Front frame of a door-mounted relay; it carries the operator parts and seals to the door. Datum: door's front face, z forward, x and y from centre.
- Cut-out 103 square; sponge seal 3.1 wide, 3.2 high. Front within 130 square.
- Case: 101 square outside, 97 inside, ending at z 0. Side windows 13 wide, z −11.9 to −7.4, at y 16.8 and −20.2. Pull 80 N.
- Clip tongues, 0.8 thick and 16 wide, lie along the case sides at y −3, to z 5.5.
- Display: frame 71.3 x 24.3 at y 26, front z 7.9; holes x ±37.5, y 10.5 and 41.5, seat z 0.3.
- Board: seat z −4.3, holes (40, −41), (−19, −41), (0, −18).
- Overlay 96 square, 0.15 thick; pane 68.5 x 20 x 1.
- Keys, 9 round: (24, −10), (24, −24), (24, −38), (10, −24), (38, −24), (−18, −10), (−18, −24).
- Eight 3 mm lamps, pitch 10, y 0.
- USB at (−33, −37.8); cap anchor 16.4 above.
- 20,000 a year.

Everything at the front locates on this piece, so one PC-ABS V0 moulding replaces a frame with brackets. At 20,000 a year it pays for a tool with side slides, which free the barbs.

The rim is 116.5 mm square. Behind it a groove 2.2 mm deep lets the 3.2 mm seal stand 1 mm proud. The groove is solid under the sealing line, and cored and ribbed along its rim to avoid thick sections. A moat 1.2 mm wide and 6.3 mm deep takes the clip tongues.

Four hooks enter the case windows. Each is 1.2 mm thick and 7.65 mm long to its barb, and bends about 0.75 mm on entry: 1.5 x 1.2 x 0.75 / 7.65² = 2.3% strain, only while it snaps in or out. The 80 N pull is 20 N a hook.

Posts with 1.75 mm pilots carry display and board at their two heights. Around the keys the face is sunk 0.5 mm, so that the overlay can flex. The USB socket lies at the bottom of a 13.8 mm well.

CAD program (build123d, mm):

```python
"""Bezel, drawn from the relay's rear face: the door's front face is at z = 105 (PANEL)."""

from build123d import *

WALL, DRAFT = 2, 0.5
BODY, BODY_R, INSIDE_R = 101, 2.3, 0.8
INSIDE = BODY - 2 * WALL
PANEL = 105
FLANGE_FRONT = 113.3
FRONT = 115.9
LUG_L = 2.5
RIB = 1.2
PLAY = 0.15
BARB_LAND = 0.6
LATCH_PLAY = 0.25
FRONT_SLOT_W, FRONT_SLOT_Y, FRONT_SLOT_Z = 13, (16.8, -20.2), (93.1, 97.6)
FRONT_CATCH = FRONT_SLOT_Z[1] - LATCH_PLAY
BEZEL, BEZEL_R, BEZEL_DRAFT, PLATE = 116.5, 0.6, 3, 100.3
MOAT, GROOVE_IN, GROOVE_OUT, GROOVE_R = 103.4, 106.2, 112.6, 6
WEB_T, WEB_PITCH, CORING = 0.9, 26.6, 1
HOOK_T, HOOK_BARB = 1.2, 0.7
POCKETS, POCKET_WALL = 113.4, 1.1
GASKET_PROUD = 1
GASKET_H = 3.2  # closed-cell foam, squeezed by a third when the rim lands on the panel
OVERLAY, OVERLAY_R, OVERLAY_T, FACE_IN = 96, 1.5, 0.15, 113.7
USB_AT, ANCHOR_UP = (-33, -37.8), 16.4
ANCHOR_AT = (USB_AT[0], USB_AT[1] + ANCHOR_UP)
WELL_D, WELL_FLOOR, USB_OPENING, STEM_D = 13.8, 109, (9, 5.4), 3  # USB mini-B
OVERLAY_HOLES = [(WELL_D + 0.6, USB_AT), (STEM_D + 0.8, ANCHOR_AT)]
LCD_Y = 26
LCD_HOLES = (75, 31)
LCD_FRAME = (71.3, 24.3)
LCD_VIEW = (64.5, 16)
LCD_H = 7.6
PANE, PANE_T, PANE_R, PANE_SEAT = (68.5, 20), 1, 1, 0.5
KEY_D = 9
KEY_PITCH = 14
KEY_X = 24
KEY_Y = -24
RELIEF_D = 24
RELIEF_DEEP = 0.5
LAND = 3
KEYS = [(KEY_X + i * KEY_PITCH, KEY_Y + j * KEY_PITCH)
        for i, j in [(0, 0), (0, 1), (0, -1), (-1, 0), (1, 0), (-3, 1), (-3, 0)]]
LAMP_D, LAMP_PITCH, LAMP_COUNT = 3, 10, 8
LAMPS = [((i - (LAMP_COUNT - 1) / 2) * LAMP_PITCH, 0) for i in range(LAMP_COUNT)]
POST_D = 4.6
PILOT_D = 1.75
SPACER_H = 3
LCD_POSTS = [(i * LCD_HOLES[0] / 2, LCD_Y + j * LCD_HOLES[1] / 2) for i in (-1, 1) for j in (-1, 1)]
BOARD_POSTS = [(40, -41), (-19, -41), (0, -18)]
PCB = 1.6
LCD_Z = FACE_IN - PANE_SEAT - 0.3 - LCD_H
BOARD_TOP = LCD_Z - PCB - SPACER_H
ON = (Align.CENTER, Align.CENTER, Align.MIN)
UNDER = (Align.CENTER, Align.CENTER, Align.MAX)
CUT = Mode.SUBTRACT


def rects(w, h, z, at=((0, 0),), r=0):
    with BuildSketch(Plane.XY.offset(z)) as sketch:
        with Locations(*at):
            RectangleRounded(w, h, r) if r else Rectangle(w, h)
    return sketch.sketch


def discs(d, z, at=((0, 0),)):
    with BuildSketch(Plane.XY.offset(z)) as sketch:
        with Locations(*at):
            Circle(d / 2)
    return sketch.sketch


def profile(plane, *points):
    with BuildSketch(plane) as sketch:
        with BuildLine():
            Polyline(*points, close=True)
        make_face()
    return sketch.sketch


def band(inner, outer, z, inner_r=None):
    """A square ring whose corners are concentric with the gasket groove's."""
    with BuildSketch(Plane.XY.offset(z)) as sketch:
        RectangleRounded(outer, outer, GROOVE_R + (outer - GROOVE_OUT) / 2)
        RectangleRounded(inner, inner, inner_r or GROOVE_R + (inner - GROOVE_OUT) / 2, mode=CUT)
    return sketch.sketch


def tongue(points, width, taper=DRAFT):
    """A side profile (x, z) of that width at its first point, narrowing away from there."""
    root = points[0][1]
    way = 1 if max(z for _, z in points) > root else -1
    with BuildPart() as part:
        extrude(profile(Plane.XZ, *points), width / 2, both=True)
        draft(part.faces().filter_by(Axis.Y), Plane.XY.offset(root), way * taper)
    return part.part


def key_relief():
    """Where the overlay is not stuck down; a sealing land stays along its edge and round its holes."""
    with BuildSketch(Plane.XY.offset(FRONT - OVERLAY_T)) as relief:
        with Locations(*KEYS):
            Circle(RELIEF_D / 2)
        with Locations((0, KEY_Y)):
            Rectangle(OVERLAY - 2 * LAND, 3 * KEY_PITCH, mode=Mode.INTERSECT)
        for d, at in OVERLAY_HOLES:
            with Locations(at):
                Circle(d / 2 + LAND, mode=CUT)
    return relief.sketch


seat, floor, rim = PANEL + GASKET_H - GASKET_PROUD, FLANGE_FRONT - WALL, GROOVE_OUT - 0.1
fit, catch, tip = INSIDE / 2 - PLAY, FRONT_CATCH, FRONT_SLOT_Z[0] + 0.1
with BuildPart() as bezel:
    extrude(rects(BEZEL, BEZEL, PANEL, r=BEZEL_R), FLANGE_FRONT - PANEL, taper=BEZEL_DRAFT)
    extrude(rects(PLATE, PLATE, FLANGE_FRONT, r=BODY_R), FRONT - FLANGE_FRONT, taper=1)
    extrude(rects(OVERLAY + 0.4, OVERLAY + 0.4, FRONT, r=OVERLAY_R + 0.2), -OVERLAY_T, mode=CUT)
    # Ribbed back: a moat, and the gasket groove, solid under the sealing line and cored out along its rim
    extrude(band(BODY, MOAT, PANEL, BODY_R), floor - PANEL, taper=DRAFT, mode=CUT)
    extrude(band(GROOVE_IN, GROOVE_OUT, PANEL), seat - PANEL, taper=DRAFT, mode=CUT)
    extrude(band(rim - 2 * CORING, rim, seat), floor - seat, taper=DRAFT, mode=CUT)
    webs = [(i - 1.5) * WEB_PITCH for i in range(4)]
    extrude(rects(WEB_T, POCKETS, seat, [(x, 0) for x in webs]), floor - seat, taper=-DRAFT)
    extrude(rects(POCKETS, WEB_T, seat, [(0, y) for y in webs]), floor - seat, taper=-DRAFT)
    with BuildSketch(Plane.XY.offset(PANEL)) as corners:
        Rectangle(POCKETS, POCKETS)
        RectangleRounded(GROOVE_OUT + 2 * POCKET_WALL, GROOVE_OUT + 2 * POCKET_WALL, GROOVE_R + POCKET_WALL, mode=CUT)
        fillet(corners.vertices(), 0.15)
    extrude(amount=seat - PANEL, mode=CUT)
    extrude(rects(INSIDE, INSIDE, PANEL, r=INSIDE_R), FACE_IN - PANEL, taper=1, mode=CUT)
    # Four hooks and two lips enter the case
    back, barb = fit - HOOK_T, INSIDE / 2 + HOOK_BARB
    root = [(back - 0.1, FACE_IN), (fit + 0.5, FACE_IN), (fit + 0.5, PANEL), (fit, PANEL)]
    hook = tongue([*root, (fit, catch), (barb, catch), (barb, catch - BARB_LAND), (fit - 0.1, tip), (back + 0.1, tip)],
                  FRONT_SLOT_W - 0.6)
    lip = tongue([*root, (fit - 0.1, PANEL - LUG_L), (back + 0.05, PANEL - LUG_L)], 2 * WEB_PITCH)
    with Locations(*[(0, y) for y in FRONT_SLOT_Y]), PolarLocations(0, 2):
        add(hook)
    with PolarLocations(0, 2, 90):
        add(lip)
    # Posts, USB well and openings
    for posts, z in ((LCD_POSTS, LCD_Z), (BOARD_POSTS, BOARD_TOP)):
        with Locations(*[(x, y, z) for x, y in posts]):
            Cone(POST_D / 2, POST_D / 2 + 0.12, FACE_IN - z, align=ON)
        extrude(discs(PILOT_D, z, posts), FACE_IN - z, taper=DRAFT, mode=CUT)
    with Locations((*USB_AT, WELL_FLOOR - RIB)):
        Cone(WELL_D / 2 + RIB, WELL_D / 2 + RIB + 0.1, FACE_IN - WELL_FLOOR + RIB, align=ON)
    with Locations((*USB_AT, WELL_FLOOR)):
        Cone(WELL_D / 2 - 0.1, WELL_D / 2, FRONT - WELL_FLOOR, align=ON, mode=CUT)
        Box(*USB_OPENING, RIB, align=UNDER, mode=CUT)
    extrude(rects(*LCD_FRAME, FACE_IN, [(0, LCD_Y)], r=1), -PANE_SEAT)
    extrude(rects(*LCD_VIEW, LCD_Z, [(0, LCD_Y)], r=1), FRONT - LCD_Z, mode=CUT)
    extrude(rects(PANE[0] + 0.4, PANE[1] + 0.4, FRONT - OVERLAY_T, [(0, LCD_Y)], r=PANE_R), -PANE_T, mode=CUT)
    extrude(key_relief(), -RELIEF_DEEP, mode=CUT)
    for d, at in ((KEY_D + 0.8, KEYS), (LAMP_D + 0.4, LAMPS), (STEM_D, [ANCHOR_AT])):
        extrude(discs(d, FACE_IN, at), FRONT - FACE_IN, mode=CUT)

result = bezel.part
```
